- Left half of a 300 g toy dinosaur's body shell; 100,000 a year, indoors.
- Datum: (X from snout, Z from floor); "out" is from the middle plane.
- Right half: sockets 4.85 wide, 1 deep, at (153,80), (169,72).
- Chest shell, 0.4 beneath: 4.0 holes at (102,54), (156,48); shoulder sleeve, 14.5 wide, at (86,57), stands up to 25.4 out and needs a notch in this shell.
- Head tongue: 3 thick, grooved to 2 out; 2.6 holes at (79.5,94.5), (90,77).
- Leg: seats 29.5 out; 4.15 sockets at (144,66), (122,56); centre joint 38 out at (133,61).
- Circuit board: back 10 out; holes at (101,66.4), (141,82.4).
- Saddle shell, above: 3 mm pegs at (121,85), (157,74.5).
- Backpack: hole 7 out at (123.3,95.1), axis leaning 5° forward; cell lead drops at X 144.
- Tail: 5 mm pins, axis through (178,81) leaning 30° forward, tips 7.5 above and below.
- Screws: 2.3 mm tapping, 8 long; at the neck 14 long.
- Pull on head, leg or tail: 67 N.

Eight neighbours meet here, so the shell is one ABS moulding that carries its own bosses and pegs. Its wall is 1.6. The mould parts on the middle plane and nearly everything draws sideways. Only the backpack's screw hole, which points up, needs a slide.

- The neck bosses reach in to 2 out, so they sit 1 deep in the tongue's grooves and take a pull across them. Along the grooves the screws hold the head. Ribs 1.1 thick brace them.
- The leg gets a central peg, 8.5 long from its seat, with a screw hole in its end. Two 4 mm keys stop it turning.
- Two 1.4 thick shelves face the tail's pins. The upper pin stands on one at 7.5 above the joint. The other is 7.2 below, so the tail can lift only 0.3 and both pins stay in their holes.
- Pegs of 3.8 locate the chest, and two bosses end 10 out for the board.

The part in CadQuery (millimetres):

```python
"""Trunk left."""

import math
import cadquery as cq


def tan(degrees):
    return math.tan(math.radians(degrees))


def box(x0, y0, x1, y1, radius=0.0):
    return [(x0, y0, radius), (x1, y0, radius), (x1, y1, radius), (x0, y1, radius)]


def sloped(x, z, degrees):
    """A plane through (x, 0, z) that rises toward the tail."""
    c, s = math.cos(math.radians(degrees)), math.sin(math.radians(degrees))
    return cq.Plane((x, 0, z), (c, 0, s), (-s, 0, c))


WALL = 1.6
GAP = 0.4  # between shells that lie over one another
LAYER = WALL + GAP
BODY = [
    (69, 12, 59, 106, 20.3, 0.35, 3, 3.5), (81, 10, 72, 108, 22, 0.35, 3, 3.5), (92, 9.5, 82, 100.5, 24, 0.37, 3.5, 3.2),
    (101, 9, 91, 96, 25.7, 0.38, 4, 3), (112, 9, 103, 94, 26.5, 0.4, 5, 3), (130, 8, 124, 92.5, 26.5, 0.4, 5, 3),
    (148, 10, 136, 92.5, 26.5, 0.4, 5, 3), (158, 19, 142, 92.3, 26.3, 0.42, 4, 3), (163, 33, 147, 91.8, 24.3, 0.46, 2.8, 2.8),
    (172.3, 44.5, 152, 91, 19.8, 0.5, 2.5, 2.6), (177.7, 55.5, 158, 90.3, 14, 0.5, 2.9, 2.4), (179.1, 66.8, 165, 90, 9.8, 0.5, 2.5, 2.3),
    (187.5, 75, 178, 91, 8, 0.47, 2.3, 2.3)]
BODY_ENDS = ((11, 5, 2.6), (5, 2, 2))  # (depth, corner radius, fullness) of each rounded end
TRUNK_EDGE = [(69.9, 75.5, 0), (77, 65, 3), (92, 54, 0), (104, 44, 6), (109, 41.5, 0), (115, 37.5, 0), (120.5, 37.5, 0), (128, 44, 8), (146, 44.5, 8),
              (154, 43, 0), (161.5, 37, 0), (162.5, 46, 4), (168.5, 51.5, 0), (176.3, 57.5, 2), (177.3, 64.5, 0), (200, 64.5, 0), (200, 100.7, 0), (73.2, 102.2, 2)]
NECK_FIN = [(89, 94, 0), (91, 98.5, 1), (97, 99.8, 2), (98.6, 98.5, 0.5), (98.6, 93, 0)]
HIP_CENTRE = (133, 61)
HIP = [(108.5, 56), (112, 68), (121.5, 76.5), (135, 79.3), (147.5, 75.5), (154.5, 65), (152, 52.5), (142, 43.5), (128, 41), (115, 45)]
HIP_SEAT_Y = 29.5
SHOULDER = (86, 57)
SADDLE_PEGS = [(121, 85), (157, 74.5)]
PEG_D = 3
PACK_TILT = 5
PACK = sloped(130, 110, PACK_TILT)
TAIL_LEAN = 30  # of the three joint axes from upright
TAIL_JOINTS = [(178, 81), (206.5, 90.8), (226, 93.8)]
TAIL_PIN_D = [5, 4]
TAIL_PIN_ENDS, TAIL_FLOAT, THRUST_T = [{1: 7.5, -1: 7.5}, {1: -1, -1: 2.7}], 0.3, 1.4  # from each joint to the tip of its upper (1) and lower (-1) pin
PILOT_D, BOSS_D = 1.84, 4.7
SPIGOT, PILOT_MOST = 1, 19
PLAY = 0.15  # round what is laid between two halves
LEAD = 0.3  # chamfer that leads a peg into its seat
LEAN = 3
NECK_SCREWS = [(79.5, 94.5), (90, 77)]
NECK_GUSSETS = [(NECK_SCREWS[k], end) for k, end in ((0, (93, 97.5)), (0, (73.5, 93.2)), (1, (77, 80.5)), (1, (96, 80)))]  # the ends of the neck bosses' ribs
TRUNK_SCREWS = [(153, 80), (169, 72)]
TONGUE_T = 3
NECK_GROOVE_Y = TONGUE_T - SPIGOT  # the floor of the grooves in which the trunk's bosses hold the tongue
SHOULDER_ROOM_D = 20
CHEST_KEYS, CHEST_KEY_D = [(102, 54), (156, 48)], 4
HIP_KEYS, HIP_KEY_D, HIP_JOINT_Y = [(144, 66), (122, 56)], 4, 38
BOARD_Y = 10
BOARD_SCREWS = [(101, 66.4), (141, 82.4)]
PACK_SCREW_X, PACK_SCREW_Y, PACK_SEAT = -8, 7, -14.3  # on the backpack's seam plane
PACK_WIRE_WAY = box(9.5, -3.5, 16.5, 3.5, 1)
SIDE = cq.Plane.named("XZ")  # side outlines (x, z) lie here, and rise toward the left flank


def running(steps):
    """The running total of these steps, from 0."""
    totals = [0]
    for step in steps:
        totals.append(totals[-1] + step)
    return totals


def span_at(knots, s):
    """The index of the last knot that is not beyond s."""
    return sum(knot <= s for knot in knots) - 1


def closed(faces):
    """The solid that these faces enclose."""
    return cq.Solid.makeSolid(cq.Shell.makeShell(faces))


def arch(a, b, rise, crest, fullness, slope, spans):
    """A rib from a to b that stands out by rise at the share crest of its length. Fullness: 2 an ellipse, 6 nearly square."""
    top, fine = a + (b - a) * crest, []
    for foot, n, turns in ((a, fullness[0], range(60)), (b, fullness[1], range(60, -1, -1))):
        lean = min(slope * rise.Length / (foot - top).Length, 0.6)
        for k in turns:
            out = abs(math.cos(k * math.pi / 120)) ** (2 / n) * (k != 60)
            up = abs(math.sin(k * math.pi / 120)) ** (2 / n) * (k != 0)
            fine.append((top + (foot - top) * (out * (1 - lean * up)) + rise * up, (top - foot) * lean + rise))
    run = running((q[0] - p[0]).Length for p, q in zip(fine, fine[1:]))
    points = [a]
    for k in range(1, spans):
        s = run[-1] * k / spans
        i = span_at(run, s)
        points.append(fine[i][0] + (fine[i + 1][0] - fine[i][0]) * ((s - run[i]) / (run[i + 1] - run[i])))
    points.append(b)
    ways = [fine[0][1].normalized() * (run[-1] / spans), fine[-1][1].normalized() * (-run[-1] / spans)]
    return cq.Edge.makeSpline(points, tangents=ways, parameters=list(range(spans + 1)), scale=False)


def set_back(rise, fullness):
    """How far a rounded, drafted end has fallen back at that share of its height."""
    return 0.15 * rise + 0.85 * (1 - (1 - rise**fullness) ** (1 / fullness))


def risen(back, fullness):
    low, high = 0.0, 1.0
    for _ in range(30):
        middle = (low + high) / 2
        low, high = (middle, high) if set_back(middle, fullness) < back else (low, middle)
    return high


def hull(ribs, start, end, inset=0.0, draft=2.0, spans=14, count=24):
    """Half a sculpted body, standing on the side plane, lofted through ribs (x0, y0, x1, y1, height, crest, fullness 0, fullness 1).
    start, end: (depth, corner radius, fullness) rounds that end off. inset gives the skin that far inside."""
    steps = [(math.dist(a[:2], b[:2]) + math.dist(a[2:4], b[2:4])) / 2 for a, b in zip(ribs, ribs[1:])]
    knots = running(steps)
    rates = [[(v - u) / h for u, v in zip(a, b)] for a, b, h in zip(ribs, ribs[1:], steps)]
    slopes = [rates[0], *([2 * p * q / (p + q) if p * q > 0 else 0 for p, q in zip(a, b)] for a, b in zip(rates, rates[1:])), rates[-1]]
    reach = 0.4 * min(steps)

    def between(s):
        k = min(max(span_at(knots, s), 0), len(steps) - 1)
        t, h = (s - knots[k]) / steps[k], steps[k]
        if not 0 <= t <= 1:
            return [a + (b - a) * t for a, b in zip(ribs[k], ribs[k + 1])]
        return [(1 + 2 * t) * (1 - t) ** 2 * a + t * (1 - t) ** 2 * h * p + t * t * (3 - 2 * t) * b + t * t * (t - 1) * h * q
                for a, b, p, q in zip(ribs[k], ribs[k + 1], slopes[k], slopes[k + 1])]

    def station(share, inset):
        """The rib at that share of the length. Rounded ends take the same share of every skin, so that the skins nest."""
        s = share * knots[-1]
        backs = [(how, min(way / how[0], 1), side) for how, way, side in ((start, s, 1), (end, knots[-1] - s, -1))]
        s += sum(side * inset * (1 - back) for _, back, side in backs)
        near = [between(s + k * reach) for k in (-2, -1, 0, 1, 2)]
        r = [(a + 2 * b + c) / 4 for a, b, c in zip(*near[1:4])]
        feet = [cq.Vector(r[0], r[1]), cq.Vector(r[2], r[3])]
        across = (feet[1] - feet[0]).normalized()
        moves = [cq.Vector(near[4][i] - near[0][i], near[4][i + 1] - near[0][i + 1]) for i in (0, 2)]
        slants = [min(m.Length / m.cross(across).Length, 2.2) for m in moves]
        height, corner = r[4] - inset * math.hypot(1, (near[4][4] - near[0][4]) / (4 * reach)), 0
        for (depth, radius, n), back, _ in backs:
            height *= risen(back, n)
            corner += max(radius - inset, 0.5) * (1 - math.sqrt(1 - (1 - back) ** 2))
        feet = [f + across * (side * (inset * slant + corner)) for f, side, slant in zip(feet, (1, -1), slants)]
        return feet[0], feet[1], height, r[5], r[6:8], max(slants)

    low, high = (how[0] * set_back(0.08, how[2]) / knots[-1] for how in (start, end))
    shares = [low + (1 - high - low) * (1 - math.cos(math.pi * k / 160)) / 2 for k in range(161)]
    fine = [station(share, 0) for share in shares]
    run = running(math.hypot(((q[0] - p[0]).Length + (q[1] - p[1]).Length) / 2, q[2] - p[2]) for p, q in zip(fine, fine[1:]))
    arches = []
    for k in range(count):
        s = run[-1] * k / (count - 1)
        i = min(span_at(run, s), 159)
        a, b, height, crest, fullness, slant = station(shares[i] + (shares[i + 1] - shares[i]) * (s - run[i]) / (run[i + 1] - run[i]), inset)
        arches.append(arch(SIDE.toWorldCoords(a), SIDE.toWorldCoords(b), SIDE.zDir * height, crest, fullness, tan(draft) * slant, spans))
    # both flanks are lofted as one, and the left one is kept
    whole = cq.Solid.makeLoft([cq.Wire.assembleEdges([a, a.mirror("XZ")]) for a in arches])
    skin = max(whole.Faces(), key=lambda f: SIDE.toLocalCoords(f.Center()).z)
    rims = sorted(skin.Edges(), key=lambda e: abs(SIDE.toLocalCoords(e.positionAt(0.5)).z))
    chords = [cq.Edge.makeLine(e.startPoint(), e.endPoint()) for e in rims[2:]]
    loops = [[*rims[:2], *chords], *([e, c] for e, c in zip(rims[2:], chords))]
    return closed([skin, *(cq.Face.makeFromWires(cq.Wire.assembleEdges(loop)) for loop in loops)])


def outline(corners, inset=0.0, z=0.0):
    """A closed outline through corners (x, y, radius), moved inward by inset. Corners without a radius steer one smooth curve."""
    points = [cq.Vector(c[0], c[1], z) for c in corners]
    sense = math.copysign(1, sum(p.cross(q).z for p, q in zip(points, points[1:] + points[:1])))
    ways = [(q - p).normalized() for p, q in zip(points, points[1:] + points[:1])]
    inward = [cq.Vector(-w.y, w.x, 0) * sense for w in ways]
    points = [p + (inward[k - 1] + inward[k]) * (inset / (1 + inward[k - 1].dot(inward[k]))) for k, p in enumerate(points)]
    if len(corners[0]) == 2:
        return cq.Wire.assembleEdges([cq.Edge.makeSpline(points, periodic=True, parameters=list(range(len(points) + 1)))])
    bends = []
    for k, (p, corner) in enumerate(zip(points, corners)):
        turn = math.atan2(ways[k - 1].cross(ways[k]).z, ways[k - 1].dot(ways[k]))
        radius = max(corner[2] - inset * math.copysign(1, turn * sense), 0.2)
        leg = radius * math.tan(abs(turn) / 2)
        if corner[2]:
            middle = p + (ways[k] - ways[k - 1]).normalized() * (radius / math.cos(turn / 2) - radius)
            bends.append((p - ways[k - 1] * leg, middle, p + ways[k] * leg))
        else:
            bends.append((p, None, p))
    edges = []
    for bend, following in zip(bends, bends[1:] + bends[:1]):
        if bend[1] is not None:
            edges.append(cq.Edge.makeThreePointArc(*bend))
        edges.append(cq.Edge.makeLine(bend[2], following[0]))
    return cq.Wire.assembleEdges(edges)


def pad(corners, base, top, edge=(0, 0), inset=0.0, draft=1.5):
    """An outline raised from base to top with draft. edge: (height, width) of the rounding at its top."""
    way = math.copysign(1, top - base)
    high, wide = (max(e - inset, 0.4) if e else 0 for e in edge)

    def level(h, more):
        return outline(corners, inset + h * tan(draft) + more, base + way * h).moved(cq.Location(SIDE))

    straight = abs(top - base) - high
    solid = cq.Solid.makeLoft([level(0, 0), level(straight, 0)], True)
    if high:
        turns = [math.radians(t) for t in (0, 21, 42, 63, 84)]
        crown = [level(straight + high * math.sin(t) / math.sin(turns[-1]), wide * (1 - math.cos(t))) for t in turns]
        solid = solid.fuse(cq.Solid.makeLoft(crown), tol=1e-4)
    return solid


def post(place, d, base, top, draft=0.5, at=SIDE):
    """A round boss, peg or hole: d across at base, and drawn in by its draft toward top."""
    origin, way = at.toWorldCoords((*place, base)), at.zDir * math.copysign(1, top - base)
    length = abs(top - base)
    if draft:
        return cq.Solid.makeCone(d / 2, d / 2 - length * tan(draft), length, origin, way)
    return cq.Solid.makeCylinder(d / 2, length, origin, way)


def peg(place, d, base, top, draft=0.5, lead=LEAD):
    """A post whose tip is chamfered."""
    shank = top - math.copysign(lead, top - base)
    r = d / 2 - abs(shank - base) * tan(draft)
    return (
        cq.Workplane(cq.Plane(SIDE.toWorldCoords(place), SIDE.xDir, SIDE.yDir * -1))
        .polyline([(0, base), (d / 2, base), (r, shank), (r - lead, top), (0, top)])
        .close()
        .revolve(360, (0, 0, 0), (0, 1, 0))
        .val()
    )


def stroke(a, b, width):
    """The outline of a straight groove or rib with rounded ends."""
    a, b = cq.Vector(*a), cq.Vector(*b)
    way = (b - a).normalized()
    across = cq.Vector(-way.y, way.x, 0) * (width / 2)
    return [(p.x, p.y, width * 0.4) for p in (a + across, a - across, b - across, b + across)]


def body(inset):
    return hull(BODY, *BODY_ENDS, inset=inset, count=34, spans=16)


def depth_at(solid, place):
    """How far a skin stands off its plane at that place."""
    line = cq.Edge.makeLine(SIDE.toWorldCoords((*place, -1)), SIDE.toWorldCoords((*place, 60)))
    return max(SIDE.toLocalCoords(v.Center()).z for v in line.intersect(solid).Vertices())


def pilot(place, top, depth):
    return post(place, PILOT_D, top, top + depth)


def hip_seat(inset=0.0):
    return pad(HIP, 17, HIP_SEAT_Y - inset, inset=inset - 0.5, draft=1)


def trunk_trim():
    return pad(TRUNK_EDGE, -5, 45, draft=1, inset=-0.1).cut(post(SHOULDER, SHOULDER_ROOM_D, 15, 45, -1))


def side_view(corners, plane):
    """The side view of an outline that is given along a sloped plane and square to it."""
    return [(point.x, point.z, radius) for u, w, radius in corners for point in [plane.toWorldCoords((u, 0, w))]]


def pack_pilot():
    return post((PACK_SCREW_X, -PACK_SCREW_Y), PILOT_D + 0.02, PACK_SEAT + 1, PACK_SEAT - 7, at=PACK)


def joint_plane(k):
    """Square to the axis of a tail joint."""
    return sloped(*TAIL_JOINTS[k], TAIL_LEAN)


def tail_pin_way(way=1):
    return post((0, 0), TAIL_PIN_D[0] + 0.3, way * (TAIL_PIN_ENDS[0][way] + 0.5), way * 20, 0, joint_plane(0))


def tail_shelves():
    """Two thrust shelves in the trunk's knuckle: the tail's upper pin stands on one, and the lower pin meets the other when the tail is lifted."""
    top, bottom = TAIL_PIN_ENDS[0][1], TAIL_FLOAT - TAIL_PIN_ENDS[0][-1]
    return [pad(side_view(box(-3.5, w, 15, w + THRUST_T), joint_plane(0)), 0, 25, draft=-0.5) for w in (top - THRUST_T, bottom)]


def trunk_notches():
    """Ways through the trunk's seam: for the tail's pins, the head's tongue and the cell's lead."""
    (front, *_), _, (back, half, _), _ = PACK_WIRE_WAY
    return [tail_pin_way(1), tail_pin_way(-1), pad(box(76, 98.7, 83.8, 104), 0, TONGUE_T + PLAY, inset=-0.08, draft=LEAN),
            pad(side_view(box(front, -22, back, -12), PACK), 0, half, inset=-0.2, draft=LEAN)]


def lug(low, high):
    return side_view(box(PACK_SCREW_X - BOSS_D / 2, low, PACK_SCREW_X + BOSS_D / 2, high), PACK)


cavity, lining = body(-GAP), body(WALL)

room = cavity.fuse(hip_seat(WALL)).clean()
room = room.cut(
    *(post(p, BOSS_D + 0.6, TONGUE_T, 30, -0.5) for p in NECK_SCREWS),
    *(post(p, BOSS_D, 0, 30, -0.5) for p in TRUNK_SCREWS),
    *tail_shelves(),
).clean()
room = room.cut(*(pad(stroke(*ends, 1.1), TONGUE_T + 0.4, 30, draft=-0.5) for ends in NECK_GUSSETS)).clean()
room = room.cut(*(peg(p, CHEST_KEY_D - 0.12, 30, depth_at(lining, p) - 2, lead=0.5) for p in CHEST_KEYS)).clean()
room = room.cut(pad(lug(PACK_SEAT - 8, PACK_SEAT), 3.5, 25, draft=-0.5)).clean()
room = room.cut(*(post(p, BOSS_D, BOARD_Y, 30, -0.5) for p in BOARD_SCREWS)).clean()

half = body(-LAYER).fuse(hip_seat()).clean()
half = half.fuse(
    pad(NECK_FIN, 0, 3.4, (1.5, 1.2), draft=3),
    pad(lug(PACK_SEAT - 3, PACK_SEAT + 0.06), 0, 10, draft=0.5),
    peg(HIP_CENTRE, BOSS_D + 0.15, HIP_SEAT_Y - 0.5, HIP_JOINT_Y),
    *(peg(p, HIP_KEY_D, HIP_SEAT_Y - 0.5, HIP_SEAT_Y + 4, lead=0.5) for p in HIP_KEYS),
).clean()
half = half.cut(room).clean()
half = half.intersect(trunk_trim()).clean()
half = half.fuse(*(peg(p, BOSS_D, TONGUE_T, NECK_GROOVE_Y) for p in NECK_SCREWS)).clean()
half = half.fuse(*(peg(p, BOSS_D, 0, -SPIGOT) for p in TRUNK_SCREWS)).clean()
half = half.cut(
    *(pilot(p, BOARD_Y, 8.5) for p in BOARD_SCREWS),
    *(pilot(p, NECK_GROOVE_Y, 14) for p in NECK_SCREWS),
).clean()
half = half.cut(
    *(pilot(p, -SPIGOT, min(depth_at(cavity, p) + SPIGOT - 1, PILOT_MOST)) for p in TRUNK_SCREWS),
    *(post(p, PEG_D + 0.06, 12, 30, 0) for p in SADDLE_PEGS),
    pilot(HIP_CENTRE, HIP_JOINT_Y, -8.5),
    pack_pilot(),
    *trunk_notches(),
).clean()

result = cq.Workplane(obj=half)
```
